Two fingers turn this button a quarter turn to lock a bathroom door, against up to 180 N mm if the lock runs dry. It sits in the end of the inside lever; depths are from the lever's face: the hole is 14 mm across, with a 3 mm lip that must hold the button in, and behind the lip two opposite ribs, 31° wide, come in to 7.65 mm from the axis inside a 17.9 mm bore. A tube, 15.4 mm inside and 17.8 mm outside, ends at 4.8 mm and can take a push, and a spring inside it starts at 23.3 mm. The button drives a flat bar of 4.4 x 1.6 mm, pointed over its last 3.5 mm, whose tip lies anywhere from 1 to 14 mm deep depending on the door; unlocked, the bar's width lies square to the line through the two ribs, and it turns clockwise to lock, seen from the wing; 200,000 a year are needed, with a finish that matches bright levers.

The bar's tip moves 13 mm from door to door, so the socket has to be long. It runs from 22.5 mm deep to only 0.5 mm below the lever's face, which leaves 8.5 mm of bar inside on the thickest door, about 5 mm of it at full width. The slot tapers 0.6° so that its core pulls, and a round core through its middle stiffens the tool.

Zinc, die cast, polished and chromed, gives that socket and the finish in one piece. A 15 mm rim sits behind the lip. Two lugs beside it swing between the ribs, with 14.7° to spare at each end of the quarter turn. They overlap the tube's end, so a push on the button lands there and not on the lock.

The wing is 11.6 mm long, 3.6 mm thick at its root and 6 mm high, with rounded top edges for the fingers.

The part in CadQuery (millimetres):

```python
"""Turn button. Z runs outward from the door's face; the lever's face, from which the brief measures depths, is at z = LEVER_H."""

from math import cos, radians, sin, tan
import cadquery as cq

PLAY = 0.15
DRAFT = 1
LONG_DRAFT = 0.6
LEVER_H = 62.5
BUTTON_R = 6.8
BUTTON_FACE = LEVER_H + 1.2
LIP_Z = 59.5
HUB_BORE = 18
SPINDLE_PLAY = 0.1  # on each side, between the spindle (the brief's tube) and the 18 mm bore in which it turns
SPINDLE_R = HUB_BORE / 2 - SPINDLE_PLAY
BUTTON_RIM_R = 7.5
RIM_Z = 58
STEM_R = 4.6
STEM_Z = 40
TURN_SOCKET_Z = 62
BAR_W = 4.4
BAR_T = 1.6
LOCK_TURN = 90


def slope(height, angle=DRAFT):
    return height * tan(radians(angle))


def sector(r0, r1, half_angle, z0, z1):
    """Part of a ring from z0 to z1, between two radii, centred on the x axis."""
    c, s = cos(radians(half_angle)), sin(radians(half_angle))
    return (
        cq.Workplane("XY", origin=(0, 0, z0))
        .moveTo(r0 * c, -r0 * s)
        .lineTo(r1 * c, -r1 * s)
        .threePointArc((r1, 0), (r1 * c, r1 * s))
        .lineTo(r0 * c, r0 * s)
        .threePointArc((r0, 0), (r0 * c, -r0 * s))
        .close()
        .extrude(z1 - z0)
    )


def button_body(floor, lug_angle):
    """A button whose rim lies behind the lever's lip; its stem has a socket for the turn bar, down to floor."""
    rim, room = LIP_Z - PLAY / 2, PLAY + slope(floor - STEM_Z, LONG_DRAFT)
    button = (
        cq.Workplane("XZ")
        .polyline([(0, STEM_Z), (STEM_R - slope(RIM_Z - STEM_Z), STEM_Z), (STEM_R, RIM_Z), (BUTTON_RIM_R, RIM_Z), (BUTTON_RIM_R, rim),
                   (BUTTON_R, rim), (BUTTON_R - slope(BUTTON_FACE - rim), BUTTON_FACE), (0, BUTTON_FACE)])
        .close()
        .revolve(360, (0, 0, 0), (0, 1, 0))
        .edges(cq.selectors.RadiusNthSelector(1)).fillet(0.8)  # where the stem meets the rim
        .faces(">Z").edges().fillet(0.6)
    )

    # two lugs swing between the lever's ribs, and take a push on the spindle's end
    lug = sector(BUTTON_R + 0.2, SPINDLE_R - 0.2, 15, RIM_Z, rim)
    for angle in (lug_angle, lug_angle + 180):
        button = button.union(lug.rotate((0, 0, 0), (0, 0, 1), angle))

    socket = cq.Workplane("XY", origin=(0, 0, STEM_Z))
    slot = socket.rect(BAR_W + 2 * room, BAR_T + 2 * room).extrude(floor - STEM_Z, taper=LONG_DRAFT)
    core = socket.circle(BAR_W / 2 - 0.2).extrude(floor - STEM_Z, taper=LONG_DRAFT)
    return button.cut(slot).cut(core)


grip = (
    cq.Workplane("XY", origin=(0, 0, BUTTON_FACE))
    .placeSketch(cq.Sketch().rect(2 * (BUTTON_R - 1), 3.6).vertices().fillet(1.5))
    .extrude(6, taper=3 * DRAFT)
    .faces(">Z").edges().fillet(0.8)
)

result = button_body(TURN_SOCKET_Z, LOCK_TURN / 2).union(grip)
```
